Inside a stage light, one part ties the LED's cooler, two circuit boards and the front trim to the housing. Datum: beam axis; z = 0 is the face against the cooler, z forward.

- Housing: M4 screws at (±89, ±26).
- Cooler behind, its upper edge at y = 28.75: M3 screws at (±60, 0), (±28, 25.75), (±28, -45.75). An 80 mm fan follows it, from y = -50 to 30.
- The LED, 56 × 40 mm, and a sensor reaching x = -36.5 sit on the cooler and must pass through.
- Four front posts, M3 male, 80 mm out on the x and y axes; each may be pushed with 100 N.
- Two boards lie parallel to the beam, one above the cooler and one below. Their holes are 95.25 × 44.45 mm apart, centred at z = -30.5. Their self-clinching standoffs start from planes at y = 31 and y = -51.
- Indoors, warm, uncoated metal preferred for earthing.
- 10,000 a year.

All these fixings can come from one blank, so I stamp it in a progressive die from 2 mm galvanised DX51D, which needs no coating and conducts to earth.

A 76 × 42 mm window lets the LED and sensor sit directly on the cooler. Four legs, 16 mm wide, fold back beside it, two for each board. Their inner faces lie at y = 31 and -51, 1 mm clear of the fan. Reliefs beside each bend keep the plate from tearing, and 4.2 mm holes take the standoffs.

The posts need more thread than 2 mm of sheet gives, so collars are drawn 1.3 mm high and tapped, for 3.3 mm in all.

The upper post's arm widens from its tip to 73 mm at its root. A push of 100 N, 51 mm from the cooler's edge, gives 5.1 N m on 73 × 2² / 6 = 49 mm³, or 105 MPa, below the 140 MPa or more at which such sheet usually yields.

The model, in FreeCAD:

```python
"""Carrier."""

import FreeCAD as App
import Part
from FreeCAD import Vector
from math import sqrt

M3_CLEAR, M4_CLEAR, CLINCH_D = 3.4, 4.5, 4.2
RING_T = 1.5
SCREW_R = 80
POST_L = 85
COB = (56, 40, 2)
CARRIER_T, CARRIER_X, ARM_TIP, WINDOW, CARRIER_SCREW, COLLAR_H = 2, 95, 16, (76, 42), (89, 26), 1.3
CARRIER_Z = -RING_T - POST_L - CARRIER_T  # its rear face, and the face of the heat sink, from the light's front; the part is drawn with this face at z = 0
SINK_SCREW_X = 60
SINK_Y = -10
FAN_HOLES = 71.5
SUPPLY_HOLES = (95.25, 44.45)
LEG_Y = 41
LEG_W = 16
LEG_L = 59.5
BOARD_Z = CARRIER_Z - 30.5
SIDES = (1, -1)


def corners(x, y):
    return [(i * x, j * y) for i in SIDES for j in SIDES]


def grid(size):
    return corners(size[0] / 2, size[1] / 2)


POSTS = [(SCREW_R, 0), (0, SCREW_R), (-SCREW_R, 0), (0, -SCREW_R)]
SINK_SCREWS = [(s * SINK_SCREW_X, 0) for s in SIDES] + [(x, y + SINK_Y) for x, y in grid((COB[0], FAN_HOLES))]


def leg_root(side):
    """How far from the beam's axis the legs' bends begin, above (1) or below (-1)."""
    return LEG_Y - CARRIER_T + side * SINK_Y


def carrier_quarter(side):
    """A quarter of the flat plate: an arm to the housing's lugs, the root of a leg between its reliefs, and an arm for a post."""
    outer, inner, arm, y = (SUPPLY_HOLES[0] + LEG_W) / 2, (SUPPLY_HOLES[0] - LEG_W) / 2, CARRIER_SCREW[1] + 7, leg_root(side)
    points = [(CARRIER_X, arm, 4), (SCREW_R, arm, 4), (outer + 4, y - 3, 2), (outer, y - 3, 1), (outer, y, 0), (inner, y, 0), (inner, y - 3, 1), (inner - 3, y - 3, 1),
              (inner - 3, y + 3, 4), (ARM_TIP / 2, SCREW_R + 7, 4)]
    outline = [Vector(x, side * y, 0) for x, y, _ in [(0, 0, 0), (CARRIER_X, 0, 0), *points, (0, SCREW_R + 7, 0), (0, 0, 0)]]
    plate = Part.Face(Part.makePolygon(outline)).extrude(Vector(0, 0, CARRIER_T))
    for x, y, r in points:
        if r:
            corner = Vector(x, side * y, CARRIER_T / 2)
            edge = min(plate.Edges, key=lambda e: e.CenterOfMass.distanceToPoint(corner))
            plate = plate.makeFillet(r, [edge])
    return plate


def leg(side):
    """A leg for supply or driver board."""
    root = leg_root(side)
    inside, outside = root + CARRIER_T, root + 2 * CARRIER_T

    def point(y, z):
        return Vector((SUPPLY_HOLES[0] - LEG_W) / 2, side * y, z)

    def line(a, b):
        return Part.LineSegment(point(*a), point(*b)).toShape()

    def bend(r):
        middle = point(root + r / sqrt(2), -CARRIER_T + r / sqrt(2))
        return Part.Arc(point(root, r - CARRIER_T), middle, point(root + r, -CARRIER_T)).toShape()

    profile = Part.Wire([
        line((root - 1, 0), (root, 0)),
        bend(CARRIER_T),
        line((inside, -CARRIER_T), (inside, -LEG_L)),
        line((inside, -LEG_L), (outside, -LEG_L)),
        line((outside, -LEG_L), (outside, -CARRIER_T)),
        bend(2 * CARRIER_T),
        line((root, CARRIER_T), (root - 1, CARRIER_T)),
        line((root - 1, CARRIER_T), (root - 1, 0)),
    ])
    solid = Part.Face(profile).extrude(Vector(LEG_W, 0, 0))
    tips = [e for e in solid.Edges if e.CenterOfMass.z < 0.01 - LEG_L and e.BoundBox.XLength < 0.01]
    return solid.makeFillet(2, tips)


upper, lower = [carrier_quarter(s).fuse(leg(s)) for s in SIDES]
half = upper.fuse(lower)
part = half.fuse(half.mirror(Vector(0, 0, 0), Vector(1, 0, 0))).removeSplitter()

board_holes = [(x, BOARD_Z - CARRIER_Z + y) for x, y in grid(SUPPLY_HOLES)]
part = part.cut([Part.makeCylinder(CLINCH_D / 2, 2 * SCREW_R, Vector(x, -SCREW_R, z), Vector(0, 1, 0)) for x, z in board_holes])

# tapped collars
part = part.multiFuse([Part.makeCylinder((3 + CARRIER_T) / 2, COLLAR_H, Vector(x, y, -COLLAR_H)) for x, y in POSTS])

window = Part.makeBox(*WINDOW, 2 * CARRIER_T, Vector(-WINDOW[0] / 2, -WINDOW[1] / 2, -CARRIER_T))
window = window.makeFillet(4, [e for e in window.Edges if abs(e.CenterOfMass.z) < 0.01 and e.BoundBox.ZLength > 1])
part = part.cut(window)
for places, d in ((POSTS, 3), (SINK_SCREWS, M3_CLEAR), (corners(*CARRIER_SCREW), M4_CLEAR)):
    part = part.cut([Part.makeCylinder(d / 2, 2 * CARRIER_T, Vector(x, y, -CARRIER_T)) for x, y in places])

result = part.removeSplitter()
Part.show(result)
```
